This is the skeleton of a 64 g toy quadcopter. Datum: floor under the rotor cross, nose toward -y.

It holds four upright 7×20 mm motors at (0, ±62.5) and (±56, 0), can tops at z 34.5 and 27.5. A soft 8.3×3 mm plug closes each seat below. Each arm carries a 3 mm lamp, at radius 38 or 32.5 (wings), and four 0.6 mm leads.

Foam presses on its top at z 26. A cover screws down at (±12.8, ±26), z 40.8. The board lies at z 32, screwed at (9.3, -14) and (-9.3, 14). Battery holder screws: (4.2, -36.8), (-4.2, 36.8), z 19.5; (31.3, -4.2), (-31.3, 4.2), z 17; dowels mirrored across each arm. A 3.6 mm key rod passes at (7, -21.3), the battery socket near (-6, 19).

A bad landing puts 10 N upward on one motor. We need 200,000 yearly.

Motor seats, posts and wire ways must keep their places to each other, so I make them one ABS injection moulding. At this volume the tool pays.

The arms are channels open below, 5 mm wide with 0.95 mm cheeks. The core pulls straight down, and small ribs in the channel pinch the motor leads. The arms are 6.5 mm deep inboard and taper to 4.9 mm. The wing arms step down 6.5 mm to their lower motors.

Two ribs, 1.2 x 5.5 mm, cross the tray to join opposite arms. Beside the wire windows, without the tray plate, 10 N x 48 mm on their 12.1 mm3 gives 40 MPa, close to what ABS bears.

Each motor is pushed up from below until it meets two claws. Three ribs set to 6.85 mm grip the 7 mm can, and slots let the sleeve give. Hollow posts keep the walls thin where the cover's screws don't reach.

CAD program (FreeCAD, mm):

```python
"""Cross frame."""

import math
import FreeCAD as App
import Part
from FreeCAD import Vector

DRAFT = 0.6                      # degrees, on injection mouldings
WALL = 1.0                       # aircraft mouldings
PLAY = 0.2                       # between mouldings that slide into each other
LONG_ARM, WING_ARM = 62.5, 56    # centre to nose and tail rotor, to wing rotor
LONG_HUB, WING_HUB = 41, 34      # top of the propeller hubs
LONG_HOLE, WING_HOLE = 58, 56    # across the foam's openings for the propellers, at the height of the hubs
ROTORS = [("nose", -90, LONG_ARM, LONG_HUB, LONG_HOLE, 56, -1), ("left", 0, WING_ARM, WING_HUB, WING_HOLE, 106, 1),
          ("tail", 90, LONG_ARM, LONG_HUB, LONG_HOLE, 122, -1), ("right", 180, WING_ARM, WING_HUB, WING_HOLE, 68, 1)]
POD_W, POD_L, POD_R = 33, 60, 4
COVER_SEAT = 40
POSTS = [(sx * 12.8, sy * 26) for sx in (1, -1) for sy in (1, -1)]
POST_D, POST_SPIGOT = 3.6, 0.8
TRAY_TOP, TRAY_T, TRAY_SKIRT = 26, 1.2, 2.5
ARM_W, ARM_H, ARM_END_H = 5, 6.5, 4.9                        # deep at the lugs, tapering to the duct
WING_ARM_STEPS = [(17, 0), (23, 2.5), (39, 2.5), (43, 6.5)]  # distance from the centre, drop of the arm's top
CRANK_LEAD = 2.5                                             # the underside turns so much sooner, and the crank keeps its depth
LONG_ROOT, WING_ROOT = (26.2, 30.2), (13.6, 19.5)            # from where to where an arm laps the tray's ribs
ROOT_W, RIB_H, RIB_GAP = 6, 4.3, 3.6                         # two ribs across the tray join opposite arms
CLIP_GAP, CLIP_T = 1.1, 1                                    # ribs in the channel that pinch the motor's two leads
DUCT_L = 10                                                  # from the motor's axis
SLEEVE_D, SLEEVE_SKIRT = 9.2, 3
SLEEVE_BORE, SLEEVE_MOUTH = 7.15, 7.6
GRIP_RIBS, GRIP_RIB_W, GRIP = (0, 160, 200), 0.3, 0.15       # straight ribs grip the can and spring the sleeve oval
CLAW_W, CLAW_REACH, CLAW_SLIT, CLAW_SLIT_H = 3, 2.3, 1, 5
SLOT_W, SLOT_H, EAR_H, EAR_OUT = 2.4, 9, 5, 1
LUG_Y, LUG_D, LUG_INSET, LUG_POST_H = 4.2, 3.6, 3.3, 5.5
LAMP_D = 3
LAMP_INSET = 4.5
LAMP_BOSS = 6.6
DOWEL_D = 1.4
TRAY_WINDOWS = [(s * x, s * y, 5.4, l) for x, y, l in ((6.8, -7.5, 7), (6.8, 13.5, 19)) for s in (1, -1)]      # x, y, width, length
WIRE_WINDOW = 5.2
MOTOR_D = 7
MOTOR_L = 20
MOTOR_DROP = 6.5                                             # from the hub's top to the can's face
BOARD_Z = 32
BOARD_SCREWS, BOARD_RESTS = [(9.3, -14), (-9.3, 14)], [(-10.8, -11), (10.8, 14)]
BATTERY_W = 20
BATTERY_X = 3
BATTERY_PLAY = 0.4
BELLY_Z = 13.5
BAY_W = 26.8
BAY_WALL = 1.1
DIVIDER_X = BATTERY_X - BATTERY_W / 2 - BATTERY_PLAY         # a wall in the battery holder; beyond it, a channel for the battery's plug and the board's lead
CHANNEL_X = (DIVIDER_X - BAY_WALL - BAY_W / 2) / 2
PIGTAIL_PADS = [(CHANNEL_X, 18.2), (CHANNEL_X, 20.6)]
KEY_AT = (7, -21.3)
KEY_D = 3.6
BATTERY_WIRE_D = 1.2
ST17 = (1.7, 3.2, 1.4, 1.35, 2)


def slope(degrees):
    return math.tan(math.radians(degrees))


def cone(x, y, z0, z1, d, draft=DRAFT):
    """A round boss or core pin, d across at z0, that narrows toward z1."""
    height, base, direction = abs(z1 - z0), Vector(x, y, z0), Vector(0, 0, 1 if z1 > z0 else -1)
    if not draft:
        return Part.makeCylinder(d / 2, height, base, direction)
    return Part.makeCone(d / 2, d / 2 - height * slope(draft), height, base, direction)


def polygon(points):
    """A closed wire through the points."""
    return Part.makePolygon([*points, points[0]])


def rectangle(x, y, z, w, l, r=0):
    """A level wire, w by l about x, y, with corner radius r."""
    corners = [(1, 1), (-1, 1), (-1, -1), (1, -1)]
    if not r:
        return polygon([Vector(x + sx * w / 2, y + sy * l / 2, z) for sx, sy in corners])
    arcs = [Part.makeCircle(r, Vector(x + sx * (w / 2 - r), y + sy * (l / 2 - r), z), Vector(0, 0, 1), 90 * i, 90 * i + 90)
            for i, (sx, sy) in enumerate(corners)]
    edges = []
    for arc, following in zip(arcs, arcs[1:] + arcs[:1]):
        edges += [arc, Part.makeLine(arc.valueAt(arc.LastParameter), following.valueAt(following.FirstParameter))]
    return Part.Wire(edges)


def block(x, y, z0, z1, w, l, r=0, draft=DRAFT):
    """A rib, pad or pocket, w by l at z0 with corner radius r, that narrows toward z1."""
    less = abs(z1 - z0) * slope(draft)
    end = rectangle(x, y, z1, w - 2 * less, l - 2 * less, r - less if r else 0)
    return Part.makeLoft([rectangle(x, y, z0, w, l, r), end], True, True)


def arm_root(length):
    return LONG_ROOT if length == LONG_ARM else WING_ROOT


def arm_line(length):
    """The top of an arm, from its root to the motor: (distance from the centre, height)."""
    steps = [*WING_ARM_STEPS, (length, WING_ARM_STEPS[-1][1])] if length == WING_ARM else [(length, 0)]
    return [(r, TRAY_TOP - drop) for r, drop in [(arm_root(length)[0], 0), *steps]]


def height_on(line, r):
    return next(z0 + (z1 - z0) * (r - r0) / (r1 - r0) for (r0, z0), (r1, z1) in zip(line, line[1:]) if r <= r1)


def arm_top(length, r):
    return height_on(arm_line(length), r)


def sleeve_foot(hub):
    return hub - MOTOR_DROP - MOTOR_L - SLEEVE_SKIRT


def arm_rim(length, hub, hole):
    """The open underside of an arm and of the duct that leads down its motor sleeve."""
    line, duct = arm_line(length), length - DUCT_L
    end = line[-1][1] - ARM_END_H
    if length == WING_ARM:
        (inner, high), (outer, _), (crank, _) = line[2:5]
        turns = [(inner - CRANK_LEAD, high - ARM_H), (outer - CRANK_LEAD, high - ARM_H), (crank - CRANK_LEAD, end)]
    else:
        turns = [(lamp_radius(length, hole) + LAMP_BOSS / 2 + 1, TRAY_TOP - ARM_H)]
    return [(line[0][0] + 0.1, TRAY_TOP - ARM_H), *turns, (duct - 1, end), (duct, end - 1), (duct + 0.5, sleeve_foot(hub)), (length, sleeve_foot(hub))]


def along_arm(outline, width):
    """A side view (distance, height), made so wide at the tray's top; the cheeks have draft."""
    side_view = Part.Face(polygon([Vector(r, -width, z) for r, z in outline]))
    slab = side_view.extrude(Vector(0, 2 * width, 0))
    return slab.common(block(40, 0, 0, 50, 100, width + 2 * TRAY_TOP * slope(DRAFT)))


def lug_radius(length, hole):
    return length - hole / 2 + LUG_INSET


def lamp_radius(length, hole):
    return length - hole / 2 + LAMP_INSET


def arm_shoe(length, hub, hole):
    """The widened root of an arm, and the two ribs that carry its cheeks on over the tray."""
    (root, end), rim, crest = arm_root(length), arm_rim(length, hub, hole), TRAY_TOP + RIB_H
    shoe = along_arm([(0, TRAY_TOP), (root, TRAY_TOP), rim[0], (end + 0.1, height_on(rim, end + 0.1)), (end, arm_top(length, end)), (end - 1.5, crest), (0, crest)], ROOT_W)
    return shoe.cut(block(end / 2, 0, crest, TRAY_TOP, end + 2, RIB_GAP + 0.1))


def arm_solid(length, hub, hole):
    """One arm along +x with its lugs and motor sleeve, before it is hollowed."""
    face, base, lug = hub - MOTOR_DROP, sleeve_foot(hub), lug_radius(length, hole)
    top = arm_top(length, lug)
    arm = along_arm(arm_line(length) + arm_rim(length, hub, hole)[::-1], ARM_W)
    arm = arm.fuse(arm_shoe(length, hub, hole)).removeSplitter()
    arm = arm.fuse(cone(lamp_radius(length, hole), 0, top - ARM_H, top, LAMP_BOSS))
    arm = arm.fuse(cone(length, 0, base, face + WALL, SLEEVE_D + 0.6, 0.85))
    for side in (1, -1):
        arm = arm.fuse(block(length, side * SLEEVE_D / 2, base + SLOT_H, base + SLOT_H + EAR_H, SLOT_W - 0.2, 2 * EAR_OUT, draft=2))
        arm = arm.fuse(block(lug, side * (LUG_Y + 0.4) / 2 + side * 1.1, top - ARM_H, top - 0.5, LUG_D, LUG_Y + 1, 1.5))
    arm = arm.fuse(cone(lug, lug_side(length) * LUG_Y, top - 1, top + LUG_POST_H, LUG_D - 0.2, 1))
    if length == WING_ARM:      # two ribs on the lowered outer part
        r0, z0 = arm_line(length)[-2]
        for side in (1, -1):
            arm = arm.fuse(block((r0 - 2 + length - 2) / 2, side * 1.5, z0 - 0.5, z0 + 1, length - r0, 0.9))
    return arm.removeSplitter()


def lug_side(length):
    return 1 if length == LONG_ARM else -1


def claw_gap(length, hub):
    """What is cut from the sleeve's top, so that only two springy claws reach over the can."""
    face = hub - MOTOR_DROP
    gap = block(length, 0, face, face + 3, 12, 2 * CLAW_REACH, draft=0)
    for side in (1, -1):
        gap = gap.fuse(block(length + side * (CLAW_W / 2 + 3), 0, face, face + 3, 6, 12, draft=0))
        gap = gap.fuse(block(length + side * (CLAW_W + CLAW_SLIT) / 2, 0, face + 0.5, face - CLAW_SLIT_H, CLAW_SLIT + 0.2, 12, draft=1))
    return gap.removeSplitter()


def sleeve_slots(length, hub):
    base = sleeve_foot(hub)
    return block(length, 0, base - 1, base + SLOT_H, SLOT_W + 0.25, 14)


def grip_rib(foot, top):
    """A crush rib in the sleeve's bore at +x, with a lead-in; only its flanks have draft."""
    crest, root = (MOTOR_D - GRIP) / 2, SLEEVE_MOUTH / 2 + 0.1
    sections = []
    for z, inner, crest_w, root_w in ((foot, root - 0.1, 0.1, 0.3), (foot + 1.5, crest, GRIP_RIB_W / 3, 1), (top, crest, GRIP_RIB_W * 5 / 3, 1.6)):
        sections.append(polygon([Vector(inner, crest_w / 2, z), Vector(inner, -crest_w / 2, z), Vector(root, -root_w / 2, z), Vector(root, root_w / 2, z)]))
    return Part.makeLoft(sections, True, True)


def lead_clips(length, hub, hole):
    """Two pairs of ribs in an arm's channel, each with a lead-in from below."""
    clips = []
    for r in (lamp_radius(length, hole) + 4.6, length - DUCT_L - 2):
        low = height_on(arm_rim(length, hub, hole), r - CLIP_T / 2) + 0.3
        for side in (1, -1):
            sections = []
            for z, gap, thick in ((low, CLIP_GAP + 1, CLIP_T - 0.1), (low + 0.7, CLIP_GAP + 0.08, CLIP_T - 0.08), (arm_top(length, r), CLIP_GAP, CLIP_T)):
                sections.append(rectangle(r, side * (gap + ARM_W) / 4, z, thick, (ARM_W - gap) / 2))
            clips.append(Part.makeLoft(sections, True, True))
    return clips


def arm_room(length, hub, hole):
    """Wire channel, motor seat and the holes of one arm."""
    face, base, lug = hub - MOTOR_DROP, sleeve_foot(hub), lug_radius(length, hole)
    top, line, duct_end = arm_top(length, lug), arm_line(length), length - SLEEVE_D / 2 - 0.35
    ceiling = [(line[0][0] - 1, line[0][1] - TRAY_T), *[(r - 0.4, z - TRAY_T) for r, z in line[1:-1]], (duct_end, line[-1][1] - TRAY_T)]
    room = along_arm([*ceiling, (duct_end + 0.2, base + SLEEVE_SKIRT), (length, base + SLEEVE_SKIRT), (length, 1), (line[0][0] - 1, 1)], ARM_W - 1.9)
    for clip in lead_clips(length, hub, hole):
        room = room.cut(clip)
    mouth = Part.makeCone(SLEEVE_MOUTH / 2 + 0.2, SLEEVE_MOUTH / 2, 0.5, Vector(length, 0, base - 0.1))
    bore = Part.makeCone(SLEEVE_MOUTH / 2, SLEEVE_BORE / 2, face - base - 0.4, Vector(length, 0, base + 0.4))
    room = room.fuse(mouth.fuse(bore))
    rib = grip_rib(base + SLEEVE_SKIRT + 0.5, face)
    for angle in GRIP_RIBS:
        room = room.cut(rib.rotated(Vector(0, 0, 0), Vector(0, 0, 1), angle).translated(Vector(length, 0, 0)))
    room = room.fuse(sleeve_slots(length, hub))
    room = room.fuse(cone(lamp_radius(length, hole), 0, top - 2, top + 1, LAMP_D + 0.1, 0))
    room = room.fuse(cone(lug, lug_side(length) * LUG_Y, top - ARM_H, BELLY_Z + 11.5, ST17[3] + 0.08))
    room = room.fuse(cone(lug, -lug_side(length) * LUG_Y, top - ARM_H, top - 1.5, DOWEL_D + 2 * PLAY, 1))
    return room.removeSplitter()


def wire_windows():
    """Where the arms' leads and plugs rise through the tray, and the battery socket goes down through it: (x, y, width, length)."""
    long, wing = (root[0] - WIRE_WINDOW / 2 - 0.4 for root in (LONG_ROOT, WING_ROOT))
    return [*[(0, s * long, RIB_GAP - 0.1, WIRE_WINDOW) for s in (1, -1)], *[(s * wing, 0, WIRE_WINDOW, RIB_GAP - 0.1) for s in (1, -1)],
            (CHANNEL_X + 4.7, PIGTAIL_PADS[0][1] + 1.2, 4.8, 6.6)]


part = block(0, 0, TRAY_TOP - TRAY_SKIRT, TRAY_TOP, POD_W - 0.6, POD_L - 0.6, POD_R - 0.3)
part = part.cut(block(0, 0, TRAY_TOP - 3, TRAY_TOP - TRAY_T, POD_W - 2.5, POD_L - 2.5, POD_R - 1.25))
for _, bearing, length, hub, hole, *_ in ROTORS:
    turn = (Vector(0, 0, 0), Vector(0, 0, 1), bearing)
    part = part.fuse(arm_solid(length, hub, hole).rotated(*turn)).removeSplitter()
    part = part.cut(arm_room(length, hub, hole).rotated(*turn))
    part = part.cut(claw_gap(length, hub).rotated(*turn)).removeSplitter()
for x, y in POSTS:
    part = part.fuse(cone(x, y, TRAY_TOP, COVER_SEAT + POST_SPIGOT, POST_D + 0.5, 1))
    part = part.cut(cone(x, y, COVER_SEAT + 1, COVER_SEAT - 5.5, ST17[3] + 0.08))
    part = part.cut(cone(x, y, TRAY_TOP - TRAY_T, TRAY_TOP + 7, POST_D - 1.7))
for x, y in BOARD_SCREWS:
    part = part.fuse(cone(x, y, TRAY_TOP, BOARD_Z, POST_D + 0.15, 1))
    part = part.cut(cone(x, y, BOARD_Z, TRAY_TOP - 0.3, ST17[3] + 0.08, 1))
for x, y in BOARD_RESTS:
    part = part.fuse(cone(x, y, TRAY_TOP, BOARD_Z, 1.8))
for x, y, w, l in TRAY_WINDOWS + wire_windows():
    part = part.cut(block(x, y, TRAY_TOP - TRAY_T - 0.5, TRAY_TOP + 0.5, w, l, 1))
for x, y in PIGTAIL_PADS:   # slots that grip the battery socket's leads, and keep a tug off their solder
    part = part.cut(block(x + 1.4, y, TRAY_TOP - TRAY_T - 0.5, TRAY_TOP + 0.5, 4, BATTERY_WIRE_D - 0.1, 0.5))
part = part.cut(cone(*KEY_AT, TRAY_TOP - 2, TRAY_TOP + 1, KEY_D + 2 * PLAY, 0))

result = part.removeSplitter()
Part.show(result)
```
